This housing joins a welding robot's forearm to its bending wrist; 400 a year. The bending axis is Y, the forearm's X, their crossing zero. At X 240 the forearm brings a 90 mm spigot, eight M5 screws and a 5 mm dowel on a 109 circle. A wrist body, 72 wide and 43 in radius, turns between a gear unit (72 spigot, 93 flange seated at Y 46, eight M5 on 82) and a 72 mm bearing at Y −41 to −50. Two servos, 40 square and 103 long, lie across at X 125, Z ±22, on plates at Y ±46 with M4 screws 33 mm either side. Belt covers sit at Y ±52, with M4 screws at X 30, 84 and 163, Z ±46. A cable coupler needs two M3 screws 65 apart at X 223, and the earth lead an M4 screw on the same face at Y 33.5. The gauge for the bending axis's zero needs a 4 mm hole from the −Z side, at X 0, Y −45. The drives twist it with 120 N m about X, among spatter.

The form is a fork, a motor bay and a neck in one, far out on an arm, so I choose a sand casting in A356 with cores for the fork's gap and the bay. It is machined from four sides and painted.

The gap is 77 mm, 2.5 clear of the wrist body each side, and leaves cheeks 13.5 thick. The twist puts 120 / 0.09 = 1.33 kN on each: 1,330 × 76 / (13.5 × 110² / 6) = 4 MPa at the root.

Gear unit and bearing both need 72 mm, so one pass bores both cheeks in line. The bearing's bore has no shoulder. Its ring floats, and only the gear unit locates the wrist along Y.

The bay, 56 × 94 mm at its middle, runs through both sides, because the servos are as long as the housing is wide. Ledges 6 mm below the faces take their plates. A 56 mm bore leads the cables to the coupler, and a slot takes the dowel, which only sets the angle.

The part in build123d (millimetres):

```python
"""Wrist housing."""

import functools
import math
from bisect import bisect
from collections import namedtuple
from itertools import accumulate
from build123d import *

Holes = namedtuple("Holes", "plane spots d depth kind sink rise", defaults=("plain", 0, 0))  # kind: plain, tapped, tapped through, reamed; sink: counterbore; rise: metal above the plane
Seat = namedtuple("Seat", "plane steps rise", defaults=(4,))  # steps: (diameter, depth), widest first; depth 0 is a spot face
Flat = namedtuple("Flat", "plane corners rise", defaults=(4,))  # all that stands above the plane within the corners is milled away
Groove = namedtuple("Groove", "plane d")  # in a face, for an O-ring of that mean diameter
Pulley = namedtuple("Pulley", "teeth pitch bore width screw")
PITCH = {3: 0.5, 4: 0.7, 5: 0.8, 6: 1, 8: 1.25, 10: 1.5, 12: 1.75, 16: 2, 20: 1.5, 25: 1.5}
CLEAR = {3: 3.4, 4: 4.5, 5: 5.5, 6: 6.6, 8: 9, 10: 11, 16: 18}
WAYS = {"+X": (1, 0, 0), "-X": (-1, 0, 0), "+Y": (0, 1, 0), "-Y": (0, -1, 0), "+Z": (0, 0, 1), "-Z": (0, 0, -1)}
DRAFT = 1.5
STOCK = 3  # on cast faces that are machined
LEAD_IN = 0.5
FIT = 0.03  # the dowel's play across its slot


def facing(way, x=0, y=0, z=0):
    """The plane through a point that looks along an axis; its u is X, or Y if it looks along X."""
    return Plane((x, y, z), WAYS["+Y" if "X" in way else "+X"], WAYS[way])


def ring(count, circle, first=0):
    return [(circle / 2 * math.cos(a), circle / 2 * math.sin(a)) for a in (math.radians(first + 360 * k / count) for k in range(count))]


def grid(us, vs):
    return [(u, v) for k, u in enumerate(us) for v in (vs[::-1] if k % 2 else vs)]


def oblong(u0, u1, v0, v1, r=0):
    return [(u0, v0, r), (u1, v0, r), (u1, v1, r), (u0, v1, r)]


def clearance(tapped, plane, depth, **more):
    """The holes for the screws that go into tapped ones."""
    return Holes(plane, tapped.spots, CLEAR[tapped.d], depth, **more)


def centres(length, small, large):
    """Distance between two pulleys under a belt of that pitch length."""
    straight = length - (small.teeth + large.teeth) * small.pitch / 2
    return (straight + math.sqrt(straight**2 - 2 * ((large.teeth - small.teeth) * small.pitch / math.pi) ** 2)) / 4


FOREARM = 675
WRIST_SMALL = Pulley(24, 3, 8, 10, 3)
WRIST_LARGE = Pulley(42, 3, 8, 10, 3)
J5_BELT = 354
FACE_GROOVE = (3, 1.55)  # width and depth for a cord of 2


def zero_hole(way, x=0, y=0, z=0):
    """One on each side of a joint: the pins of a gauge enter both only at the joint's zero"""
    return Holes(facing(way, x, y, z), [(0, 0)], 4, 7, "reamed", 0, 2)


def dowel_slot(dowel):
    """Beside a pilot a dowel only clocks the piece, in a slot that points at the pilot"""
    (u, v), r = dowel.spots[0], dowel.d / 2
    floor = Plane(dowel.plane.location * Pos(u, v, -dowel.depth) * Rot(0, 0, math.degrees(math.atan2(v, u))))
    return Flat(floor, oblong(-r - 1, r + 1, -r - FIT / 2, r + FIT / 2, r - 0.5), dowel.depth)


FOREARM_X = (-80, -435)
COLLAR_R = 62
COLLAR_T = 18
COLLAR_SPIGOT = 90
WRIST_L, WRIST_HALF, FORK_HALF, FORK_X = FOREARM + FOREARM_X[1], 52, 38.5, 76
WRIST_NOSE_R, WRIST_HIGH, WRIST_KNEE, WRIST_BACK = 52, 58, 100, 174
WRIST_NECK_ROWS = [(160, -56, 56, -51, 51, 4), (176, -55, 55, -50, 50, 3.4), (196, -49, 49, -48, 48, 2.3), (210, -47, 47, -47, 47, 2), (228, -47, 47, -47, 47, 2)]
BAY = oblong(98, 154, -47, 47, 7)
WRIST_MOTOR_V = -22
PLATE_Y = 46
PLATE_SLOT = 33
J5_MOTOR_X = math.sqrt(centres(J5_BELT, WRIST_SMALL, WRIST_LARGE) ** 2 - WRIST_MOTOR_V**2)
COUPLER_X, NECK_BORE = 223, 56  # a ring in the neck carries the coupler: the sockets on both motors' leads clip into it, and the harness plugs in from the collar
COLLAR_SEAT = Seat(facing("+X", WRIST_L), [(2 * COLLAR_R + 6, 0), (COLLAR_SPIGOT, 5), (80, WRIST_L - COUPLER_X)], 6)
COLLAR_TAPS = Holes(COLLAR_SEAT.plane, ring(8, 109, 22.5), 5, 14, "tapped")
COLLAR_HOLES = clearance(COLLAR_TAPS, facing("-X", FOREARM_X[1]), COLLAR_T)
COLLAR_DOWEL = Holes(COLLAR_HOLES.plane, ring(1, 109), 5, 8.2, "reamed")
COLLAR_SLOT = dowel_slot(COLLAR_DOWEL._replace(plane=COLLAR_TAPS.plane))
SIDES = ("+Y", "-Y")
CHEEK_FACES = [Flat(facing(way).offset(WRIST_HALF), oblong(-WRIST_NOSE_R - 14, WRIST_BACK + 26, -WRIST_HIGH - 14, WRIST_HIGH + 14, 10)) for way in SIDES]
PLATE_LEDGES = [Flat(facing(way).offset(PLATE_Y), oblong(81, 169, WRIST_MOTOR_V - 11, WRIST_MOTOR_V + 11, 6), WRIST_HALF - PLATE_Y) for way in SIDES]
PLATE_TAPS = [Holes(ledge.plane, grid((J5_MOTOR_X - PLATE_SLOT, J5_MOTOR_X + PLATE_SLOT), (WRIST_MOTOR_V,)), 4, 8, "tapped") for ledge in PLATE_LEDGES]
COVER_TAPS = [Holes(face.plane, grid((30, 84, 163), (-46, 46)), 4, 9, "tapped") for face in CHEEK_FACES]
COUPLER_TAPS = Holes(facing("+X", COUPLER_X), ring(2, 65, 90), 3, 7, "tapped")
WRIST_EARTH_TAP = Holes(COUPLER_TAPS.plane, ring(1, 67), 4, 8.5, "tapped")
HOUSING_ZERO = zero_hole("-Z", 0, -45, -WRIST_NOSE_R)  # J5
J5_UNIT = (93, 72, 54, 25, 46, 56)  # flange, body and output across; output face, seat and back along the axis
J5_SEAT = Seat(CHEEK_FACES[0].plane, [(J5_UNIT[0] + 1, WRIST_HALF - J5_UNIT[4]), (J5_UNIT[1], 16)], 0)
J5_CASE_TAPS = Holes(facing("+Y", y=J5_UNIT[4]), ring(8, 82, 22.5), 5, J5_UNIT[4] - FORK_HALF, "tapped through")
FORK_SEAT = Seat(CHEEK_FACES[1].plane, J5_SEAT.steps[1:], 0)  # H7, bored in line with J5's seat; it has no shoulder, so the outer ring floats and the reducer alone locates the wrist


def outline(corners):
    """A face on XY from corners (u, v) or (u, v, radius)."""
    return closed(rounded_corners(corners))


def rounded_corners(corners):
    points, runs = [Vector(*c[:2]) for c in corners], []
    for k, (corner, p) in enumerate(zip(corners, points)):
        r = corner[2] if len(corner) > 2 else 0
        a, b = (points[k - 1] - p).normalized(), (points[(k + 1) % len(points)] - p).normalized()
        half = math.radians(a.get_angle(b)) / 2
        runs.append([p + a * r / math.tan(half), p + (a + b).normalized() * (r / math.sin(half) - r), p + b * r / math.tan(half)] if r else [p])
    return runs


def closed(runs):
    """A face that looks up, from points and three-point arcs with straight lines between them."""
    edges = []
    for run, following in zip(runs, runs[1:] + runs[:1]):
        if len(run) == 3:
            edges.append(Edge.make_three_point_arc(*run))
        if (Vector(following[0]) - Vector(run[-1])).length > 1e-6:
            edges.append(Edge.make_line(run[-1], following[0]))
    face = Face(Wire(edges))
    return face if face.normal_at().Z > 0 else closed([run[::-1] for run in runs[::-1]])


def arc(centre, r, start, end):
    return [Vector(centre) + Vector(r, 0).rotate(Axis.Z, a) for a in (start, (start + end) / 2, end)]


def spin(profile, plane=Plane.XY, mode=Mode.ADD):
    """Revolves corners (radius, height) about the plane's normal."""
    revolve(plane.location * (Plane.XZ.location * outline(profile)), Axis(plane.origin, plane.z_dir), mode=mode)


def prism(sketch, z0, z1, plane=Plane.XY, mode=Mode.ADD):
    extrude(plane.offset(z0).location * (outline(sketch) if isinstance(sketch, list) else sketch), z1 - z0, dir=plane.z_dir, mode=mode)


def boss(sketch, height, edge=0, plane=Plane.XY, draft=DRAFT):
    """A drafted solid that stands on the plane, with its top edge rounded."""
    with BuildPart() as part:
        extrude(outline(sketch) if isinstance(sketch, list) else sketch, height, taper=draft)
        if edge:
            fillet(part.faces().sort_by(Axis.Z)[-1].edges(), edge)
    return plane.location * part.part


def across(corners, y0, y1, edge=0, parting=0):
    """A solid of corners (x, z) that is drafted both ways from a parting square to Y."""
    mirrored = [(c[0], -c[1], *c[2:]) for c in corners]
    return boss(corners, parting - y0, edge, facing("-Y", y=parting)) + boss(mirrored, y1 - parting, edge, facing("+Y", y=parting))


def end_draft(x0, x1, plane=Plane.XY):
    """Trims a form that parts on y = 0 to drafted ends."""
    lean = 200 * math.tan(math.radians(1.1))
    prism([(x0 + lean, -200), (x1 - lean, -200), (x1, 0), (x1 - lean, 200), (x0 + lean, 200), (x0, 0)], -400, 400, plane, Mode.INTERSECT)


def blend(part, radius):
    """Fillets the seam that the last feature made."""
    fillet(part.edges(Select.NEW), radius)


def drill_depth(holes):
    """How deep the drill's full diameter goes under a blind thread."""
    return holes.depth + 2 * PITCH[holes.d]


def tap_drill(d):
    return round(d - PITCH[d], 1)


def machine(*features):
    """Cuts faces, seats and holes."""
    for f in features:
        if isinstance(f, Flat):
            prism(f.corners, 0, f.rise, f.plane, Mode.SUBTRACT)
        elif isinstance(f, Groove):
            spin(oblong((f.d - FACE_GROOVE[0]) / 2, (f.d + FACE_GROOVE[0]) / 2, -FACE_GROOVE[1], 0), f.plane, Mode.SUBTRACT)
        elif isinstance(f, Seat):
            profile, top = [(0, f.rise)], f.rise
            for d, depth in f.steps:
                profile += [(d / 2 + LEAD_IN, top), (d / 2, top - LEAD_IN), (d / 2, -depth)] if depth else [(d / 2, top), (d / 2, 0)]
                top = -depth
            spin(profile + [(0, top)], f.plane, Mode.SUBTRACT)
        else:
            profile = [(0, f.rise), (f.sink / 2, f.rise), (f.sink / 2, 0), (f.d / 2, 0)] if f.sink else [(0, f.rise), (f.d / 2, f.rise)]
            profile.append((f.d / 2, -f.depth))
            if f.kind == "tapped":
                r = tap_drill(f.d) / 2
                profile += [(r, -f.depth), (r, -drill_depth(f)), (0, -drill_depth(f) - r * math.tan(math.radians(20)))]
            else:
                profile.append((0, -f.depth))
            tool = Solid.revolve(Plane.XZ.location * outline(profile), 360, Axis.Z)
            add([f.plane.location * Pos(u, v) * tool for u, v in f.spots], mode=Mode.SUBTRACT)


def section(x, y0, y1, z0, z1, n, mid, slope, side):
    """The outline across X at x: y0 to y1 wide at height mid, z0 to z1 high. n: 2 an ellipse, 3 full, 6 nearly square; (above, below) if they differ. Both halves lean in from mid by slope, the draft."""
    y, half, edges = (y0 + y1) / 2, (y1 - y0) / 2, []
    for high, power in zip((z1 - mid, z0 - mid), n if isinstance(n, tuple) else (n, n)):
        if abs(high) < 1e-6:
            edges.append(Edge.make_line((x, y1, mid), (x, y0, mid)))
            continue
        lean = min(slope * abs(high), 0.6 * half)
        turns = [k * math.pi / 400 for k in range(401)]
        rise = [abs(math.sin(t)) ** (2 / power) if 0 < k < 400 else 0 for k, t in enumerate(turns)]
        fine = [Vector(x, y + (half - lean * r) * math.copysign(abs(math.cos(t)) ** (2 / power), math.cos(t)), mid + high * r) for t, r in zip(turns, rise)]
        run = [0, *accumulate((b - a).length for a, b in zip(fine, fine[1:]))]
        spots = [(bisect(run, s := run[-1] * k / 12) - 1, s) for k in range(1, 12)]
        points = [fine[0], *(fine[i] + (fine[i + 1] - fine[i]) * ((s - run[i]) / (run[i + 1] - run[i])) for i, s in spots), fine[-1]]
        ways = [Vector(0, -lean, way * high).normalized() * (run[-1] / 12) for way in (1, -1)]
        edges.append(Edge.make_spline(points, ways, parameters=list(range(13)), scale=False))
    return Wire([edges[side < 0], Edge.make_line((x, y0, mid), (x, y1, mid))] if side else edges)


def rounded(s, depth, how):
    """Rows that close the end s over depth: a "dome", a barrel about "y" or "z" (which narrows at its tip, for draft), or "flat" with an edge of that radius."""
    x, y0, y1, z0, z1, n, mid = s
    y, out = (y0 + y1) / 2, []
    for f in (0.12, 0.2, 0.3, 0.4, 0.5, 0.6, 0.7, 0.8, 0.87, 0.93, 0.97, 0.99, 1):
        fy, fz = {"dome": (f, f), "y": (1, f), "z": (f, 1 - (1 - f) ** 4 * 1.3), "flat": (1, 1)}[how]
        edge = abs(depth) * (1 - f) * (how == "flat")
        out.append((x + depth * (1 - math.sqrt(1 - f * f)), y + (y0 - y) * fy + edge, y + (y1 - y) * fy - edge, mid + (z0 - mid) * fz + edge, mid + (z1 - mid) * fz - edge, n, mid))
    return out


def even(rows):
    """Rows at even steps, on curves that pass through the given ones and never overshoot them: a loft through uneven sections bulges."""
    flat = [(*r[:5], *(r[5] if isinstance(r[5], tuple) else (r[5], r[5])), r[6]) for r in rows]
    steps = [math.hypot(b[0] - a[0], max(abs(v - u) for u, v in zip(a[1:5], b[1:5]))) for a, b in zip(flat, flat[1:])]
    rates = [[(v - u) / h for u, v in zip(a, b)] for a, b, h in zip(flat, flat[1:], steps)]
    slopes = [rates[0], *([2 * p * q / (p + q) if p * q > 0 else 0 for p, q in zip(a, b)] for a, b in zip(rates, rates[1:])), rates[-1]]
    out, count = [], min(max(round(sum(steps) / 15), 20), 40)
    for i in range(count):
        s, k = i * sum(steps) / (count - 1), 0
        while k < len(steps) - 1 and s > steps[k]:
            s, k = s - steps[k], k + 1
        t, h = s / steps[k], steps[k]
        r = [(1 + 2 * t) * (1 - t) ** 2 * a + t * (1 - t) ** 2 * h * p + t * t * (3 - 2 * t) * b + t * t * (t - 1) * h * q for a, b, p, q in zip(flat[k], flat[k + 1], slopes[k], slopes[k + 1])]
        out.append((*r[:5], (r[5], r[6]), r[7]))
    return out


def laid(rows, wall, start, end, past):
    rows = [(*r[:5], r[5] if len(r) > 5 else 2.5, r[6] if len(r) > 6 else (r[3] + r[4]) / 2) for r in rows]
    if wall:
        slope = lambda k, i: (rows[min(k + 1, len(rows) - 1)][i] - rows[max(k - 1, 0)][i]) / (rows[min(k + 1, len(rows) - 1)][0] - rows[max(k - 1, 0)][0])
        rows = [(r[0], *(r[i] + wall * math.hypot(1, slope(k, i)) * (1 if i % 2 else -1) for i in range(1, 5)), *r[5:]) for k, r in enumerate(rows)]
    for way, how in ((1, start), (-1, end)):
        first, rest = (rows[0], rows[1:]) if way > 0 else (rows[-1], rows[-2::-1])
        first = (first[0] + way * (wall if how else -past * bool(wall)), *first[1:])
        rows = ((rounded(first, way * max(how[0] - wall, 1), how[1]) if how else [first]) + rest)[::way]
    return even(rows)


def body(rows, wall=0.0, start=None, end=None, side=0, past=1.0, draft=1.5, at=Plane.XY):
    """A smooth solid along X through rows (x, y0, y1, z0, z1, n, mid); n and mid may be left off; mid = z0 (a flat bottom) is for solid bodies with square or dome ends only.
    start, end: (depth, "dome", "y", "z" or "flat") closes that end inside the first or last x, round or with an edge radius, and the next row lies further in than depth; None cuts it square and leaves it open.
    With wall: the room inside, which runs past an open end. side: 1 or -1 gives only what lies above or below mid; a room then reaches 1 past it, so that a half shell is the one less the other. at: where X, Y and Z lie."""
    rows = [(*r[:6], r[6] - side * bool(wall)) for r in laid(rows, wall, start, end, past)]
    near = [(rows[max(k - 1, 0)], rows[min(k + 1, len(rows) - 1)]) for k in range(len(rows))]
    steep = [min(math.hypot(1, max(abs(b[1] - a[1]), abs(b[2] - a[2])) / (b[0] - a[0])), 4) for a, b in near]
    return Solid.make_loft([at * section(*r, math.tan(math.radians(draft)) * s, side) for r, s in zip(rows, steep)])


def cheek(less=0, nose=0, tail=0):
    """The side of the wrist housing and of its covers; the nose may be drawn in further, the tail less."""
    r, high, back, corner = WRIST_NOSE_R - less - nose, WRIST_HIGH - less, WRIST_BACK - less + tail, max(14 - less, 4)
    slope = math.atan2(high, WRIST_KNEE) - math.asin(r / math.hypot(high, WRIST_KNEE))
    front = arc((0, 0), r, 90 + math.degrees(slope), 270 - math.degrees(slope))
    return closed([front, *rounded_corners([tuple(front[2]), (WRIST_KNEE, -high, 200), (back, -high, corner), (back, high, corner), (WRIST_KNEE, high, 200), tuple(front[0])])[1:-1]])


@functools.cache
def wrist_housing_form():
    with BuildPart() as form:
        add([boss(cheek(-1.5), WRIST_HALF + STOCK, 0, facing(way)) for way in SIDES])
        add(body(WRIST_NECK_ROWS, at=facing("-Y")))
        blend(form, 2)
        spin([(0, WRIST_L - COLLAR_T - 14), (COLLAR_R, WRIST_L - COLLAR_T, 3), (COLLAR_R, WRIST_L + 2 * STOCK), (0, WRIST_L + 2 * STOCK)], facing("+X"))
        blend(form, 4)
        end_draft(-2 * WRIST_NOSE_R, WRIST_L + STOCK)
    return form.part


def wrist_housing_room(prints=10):
    """The fork's gap, and the motors' bay with the way for their leads."""
    with BuildPart() as room:
        add(across(oblong(-WRIST_NOSE_R - prints, FORK_X + 1, -WRIST_HIGH - prints, WRIST_HIGH + prints), -FORK_HALF, FORK_HALF, 5))
        add([boss(BAY, WRIST_HALF + prints, 0, facing(way), 1.1) for way in SIDES])
        r, face = NECK_BORE / 2, COUPLER_X + STOCK
        spin([(0, 140), (r, 140), (r, WRIST_BACK - 4, 8), (39, WRIST_BACK + 10, 8), (39, COUPLER_X - 16, 4), (r, COUPLER_X - 13, 3), (r, face, 2), (37, face + 1, 3), (37, WRIST_L + prints), (0, WRIST_L + prints)], facing("+X"))
        end_draft(-WRIST_L, WRIST_L + prints - 0.5)
    return room.part


with BuildPart() as wrist:
    add(wrist_housing_form())
    add(wrist_housing_room(), mode=Mode.SUBTRACT)
    machine(*CHEEK_FACES, *PLATE_LEDGES, J5_SEAT, FORK_SEAT, COLLAR_SEAT)
    machine(*PLATE_TAPS, *COVER_TAPS, COUPLER_TAPS, WRIST_EARTH_TAP, J5_CASE_TAPS, COLLAR_TAPS, COLLAR_SLOT, HOUSING_ZERO)

result = wrist.part
```
